- Carries one microplate in a centrifuge, swings outward at speed, and lifts off without tools.
- Datum: middle of the pivot line; x along it, y towards the hub, z up at rest.
- Pivot pins: 14 mm across, x ±74 to ±82.15, then an 18 mm collar.
- Plate: 127.76 x 85.48, up to 42 high, underside at z -30. Gripper fingers beside it reach x ±73, from 4.5 above its underside.
- A locking cone at x 77, y 0 comes down from above: 2 mm growing to 14 mm across in 6 mm. Its 22 mm shoulder stops at z 27.1 and must level the bucket.
- Spin axis at y 70; chamber wall 149 from it; 3,000 rpm.
- Must leave through an opening 166 x 69, corners 8 round.
- Plate up to 200 g; spills must drain.
- 400 a year.

At 3,000 rpm the bucket's own mass loads it more than the plate does, so it is milled from 7075 and hard anodised. Tray and plate pull about 5.3 kN over the 156 mm between the hangers. With an 8 mm tray that is 5,300 x 156 / 8 / (91 x 8² / 6) = 106 MPa, a quarter of the yield of plate this thick. A 5 mm tray would see about 205 MPa.

The hangers are hooks open towards the hub. Raised 9.5 mm, the bucket draws off its pins through a 16 mm mouth; at speed the pull seats it. Each crown has a V notch 7 mm deep for the cone, and its top at z 27 meets the shoulder.

Tabs 3.6 mm high make a 128.4 x 86.2 mm nest with lead-ins, and stay under the fingers. The hangers start at x ±74, 1 mm outside them.

The bucket is 164 x 65 mm from the front, with 3.5 mm bevels for the opening's round corners. Two holes drain the tray.

The part in build123d (millimetres):

```python
"""Bucket. About its pivot; the floor and tabs are an SBS nest. Lifted, it draws off its pins and out through the door."""

from build123d import *

UP = (0, 0, 1)
DOWN = (0, 0, -1)
RIGHT = (1, 0, 0)
BACK = (0, 1, 0)
CUT, SIDES = Mode.SUBTRACT, (1, -1)
NEST_X = 64.2
NEST_Y = 43.1
TAB_T = 2.6
TAB_H = 3.6
TAB_X = (38, 58)
LEAD_IN = 1.5
DROP = 30
TRAY_T = 8
HANGER_X = 74
HANGER_T = 8
HANGER_TOP = 27
HANGER_BEVEL = 3.5
HOOK_Y, CROWN_Y, HOOK_LIFT, HOOK_MOUTH, NOTCH = (-33, 34.5), (-42, 43), 9.5, 16, 7  # the hook opens toward the hub, and widens over its pin
JOURNAL = 14


def both(points):
    return [(s * p[0], *p[1:]) for s in SIDES for p in points]


def whole(half):
    """An outline from its right half."""
    return half + [(-p[0], *p[1:]) for p in half[::-1]]


def outline(points):
    """A face through (u, v) or (u, v, corner radius)."""
    face = Face(Wire.make_polygon([p[:2] for p in points]))
    for p in points:
        if len(p) > 2:
            face = face.fillet_2d(p[2], [min(face.vertices(), key=lambda v: (Vector(v) - Vector(p[:2])).length)])
    return face


def prism(points, span, along="z", mode=Mode.ADD):
    """An outline in (x, y), (y, z) or (x, z), extruded over a span of the third axis."""
    plane, way = {"z": (Plane.XY, UP), "x": (Plane.YZ, RIGHT), "y": (Plane.XZ, BACK)}[along]
    face = outline(points) if isinstance(points, list) else points
    extrude(Pos(Vector(way) * min(span)) * (plane * face), abs(span[1] - span[0]), dir=way, mode=mode)


def about(middle, size):
    return middle - size / 2, middle + size / 2


def rods(points, way, d, length, mode=Mode.ADD):
    with Locations(*[Plane(p, z_dir=way) for p in points]):
        Cylinder(d / 2, length, align=(Align.CENTER, Align.CENTER, Align.MIN), mode=mode)


def holes(points, way, d, depth):
    rods(points, way, d, depth, CUT)


def nest_tab(side, face, thickness, floor, height):
    """The section of a wall that locates a plate, with its lead-in."""
    return [(side * (face + u), floor + v) for u, v in ((0, 0), (thickness, 0), (thickness, height), (LEAD_IN, height), (0, height - LEAD_IN))]


top, low, outer, side, edge = -DROP, -DROP - TRAY_T, HANGER_X + HANGER_T, NEST_X + TAB_T, NEST_Y + TAB_T
(back, nose), (chin, lip), seat = HOOK_Y, about(-HOOK_LIFT, HOOK_MOUTH), JOURNAL / 2 + 0.05
hook = [(back, top), (back, top + 6, 6), (CROWN_Y[0], HANGER_TOP, 22), (-NOTCH, HANGER_TOP), (0, HANGER_TOP - NOTCH, 1.6), (NOTCH, HANGER_TOP),  # the notch takes the lock pin
        (CROWN_Y[1], HANGER_TOP, 6), (CROWN_Y[1], lip, 3), (seat, lip, 1), (seat, 0), (-seat, 0), (-seat, chin, 8), (nose, chin, 3), (nose, top)]  # the full nose makes it hang level
with BuildPart() as p:
    prism(whole([(side, -edge, 5), (side, back, 3), (outer, back), (outer, nose), (side, nose, 3), (side, edge, 5)]), (low, top))
    for s in SIDES:
        prism(hook, (s * HANGER_X, s * outer), "x")
        prism(nest_tab(s, NEST_X, HANGER_X - NEST_X, top, TAB_H), HOOK_Y, "y")
        for t in SIDES:
            prism(nest_tab(t, NEST_Y, TAB_T, top, TAB_H), [s * x for x in TAB_X], "x")
        for z, bevel in ((low, HANGER_BEVEL), (HANGER_TOP, -HANGER_BEVEL)):  # for the window's corners
            prism([(s * outer, z), (s * outer, z + bevel), (s * (outer - HANGER_BEVEL), z)], CROWN_Y, "y", CUT)
    holes([(-outer, 0, 0)], RIGHT, 2 * seat, 2 * outer)
    holes(both([(48, 0, top)]), DOWN, 3.4, TRAY_T)  # drains

result = p.part
```
